Five keys on a wheelchair's control pod must work in the rain. This piece lies between the circuit board and the pod's roof, keeps water off the switches and pushes the caps back up. Positions (forward, left) are from its middle, heights from the board.

- Roof underside at 5.5; round key openings of 9.5 mm
- Switches 2.0 high, closing 0.25 lower, at (−13, ±7), (0, ±9) and (14, −9)
- Loose silicone caps above them: a flange of 10.6 mm at 3.3 and a nose tip at 2.55, with 0.6 travel to a firm stop
- Roof bosses of 5.6 mm reach the board at (−6.5, 0), (14, 11) and (7, −17)
- The board is 42 × 42 mm
- 2,000 a year

One unbroken sheet over all the switches has no joint to leak, so the mat is pressed in silicone as a 42 × 34 mm block. It is 4.8 mm high, 0.7 mm short of the roof. A bead 0.8 mm wide round each key rises 1 mm above the block, to 5.8 mm, and is to seal against the roof when the board is screwed up. That squeezes it by 0.3 mm, or 30%, and silicone seals take up to about 30%. It bulges by about 0.2 mm toward the cap, whose flange tapers and leaves 0.3 mm at that height. A block 5.3 mm high would leave the bead only 0.2 mm: one that rose 0.9 mm above it would be squeezed by 78%, bulge toward the cap's flange, which has only 0.2 mm of play at its foot, and could hold a pressed key down.

Each cap sits in an 11 mm well, above a web only 0.5 mm thick. The web lies from 2.2 to 2.7, clear of the switch, and the cap's nose stretches it by 0.15 mm at rest, which holds the cap up without rattle.

Below, an 8.4 mm pocket gives the switch room. The switch closes after 0.3 mm of travel, and the soft web and nose give for the rest. The pocket is narrower than the cap's flange, so after 0.6 mm the flange lands on solid silicone and spares the switch any harder push. In a closed pocket a press would squeeze about a sixth of the air, and what leaked out during a long press would suck the cap down afterwards. So each pocket has a groove 1 mm wide and 0.3 mm deep in the mat's underside, out to the nearest edge, where the pod is dry. Holes of 5.8 mm let the roof's bosses through. The one at (7, −17) opens at the edge.

The model, in FreeCAD:

```python
"""Key mat. One unbroken sheet over all five switches. The board clamps it to the pod's top, against which a bead seals round each key"""

import math
import FreeCAD as App
import Part
from FreeCAD import Vector

WALL = 2.5  # moulded covers
POD_DECK = 39
KEYS = [(-13, -7), (-13, 7), (0, -9), (0, 9), (14, -9)]
POD_BOARD_Z = 31
POD_BOARD_SCREWS = [(-6.5, 0), (14, 11), (7, -17)]
KEY_SWITCH = 2.2
KEY_MAT, KEY_WELL, KEY_WEB, KEY_BEAD = (42, 34), 11, 0.5, (0.8, 0.3)  # the bead's width and squeeze
KEY_VENT, VENT_WAYS = (1, 0.3), [(-1, 0), (-1, 0), (0, -1), (0, 1), (1, 0)]  # a groove's width and depth, and the way from each key to the nearest edge


def tan(angle):
    return math.tan(math.radians(angle))


def oblong(w, h, r, z):
    """A rectangle with round corners, centred on the Z axis at height z."""
    edges, ends = [], []
    for sx, sy, start in [(1, 1, 0), (-1, 1, 90), (-1, -1, 180), (1, -1, 270)]:
        centre = Vector(sx * (w / 2 - r), sy * (h / 2 - r), z)
        ends.append([centre + Vector(r * math.cos(math.radians(a)), r * math.sin(math.radians(a)), 0) for a in (start, start + 45, start + 90)])
    for k, arc in enumerate(ends):
        edges.append(Part.Arc(*arc).toShape())
        edges.append(Part.LineSegment(arc[2], ends[(k + 1) % 4][0]).toShape())
    return Part.Wire(edges)


def post(d, z0, z1, x=0, y=0, draft=0.0):
    """A round post along Z; it narrows toward z1 by the draft."""
    return Part.makeCone(d / 2, d / 2 - (z1 - z0) * tan(draft), z1 - z0, Vector(x, y, z0))


KEY_ROOF, KEY_FLOOR = POD_DECK - WALL - POD_BOARD_Z, KEY_SWITCH + KEY_WEB

r, (wide, squeeze), body = KEY_WELL / 2, KEY_BEAD, KEY_ROOF - 0.7  # the gap leaves room for the squeezed bead
vent, deep = KEY_VENT

width, height = KEY_MAT
inset = body * tan(1)
part = Part.makeLoft([oblong(width, height, 3, 0), oblong(width - 2 * inset, height - 2 * inset, 3 - inset, body)], True, True)

# the beads start as full discs; the wells open them into rings
beads = [Part.makeCone(r + wide + 0.1, r + wide - 0.1, KEY_ROOF + squeeze - (body - 0.1), Vector(x, y, body - 0.1)) for x, y in KEYS]
part = part.multiFuse(beads).removeSplitter()

tools = [post(KEY_WELL, KEY_FLOOR, KEY_ROOF + 1, *p, -1) for p in KEYS]
tools += [post(8.4, 0, KEY_SWITCH, *p, 3) for p in KEYS]
tools += [post(5.8, 0, KEY_ROOF + 1, *p, -1) for p in POD_BOARD_SCREWS]
part = part.cut(tools)

# they let the pockets breathe
vents = []
for (x, y), (u, v) in zip(KEYS, VENT_WAYS):
    w, h = vent + 10 * abs(u), vent + 10 * abs(v)
    vents.append(Part.makeBox(w, h, deep + 1, Vector(x + 5 * u - w / 2, y + 5 * v - h / 2, -1)))
part = part.cut(vents).removeSplitter()

result = part
Part.show(result)
```
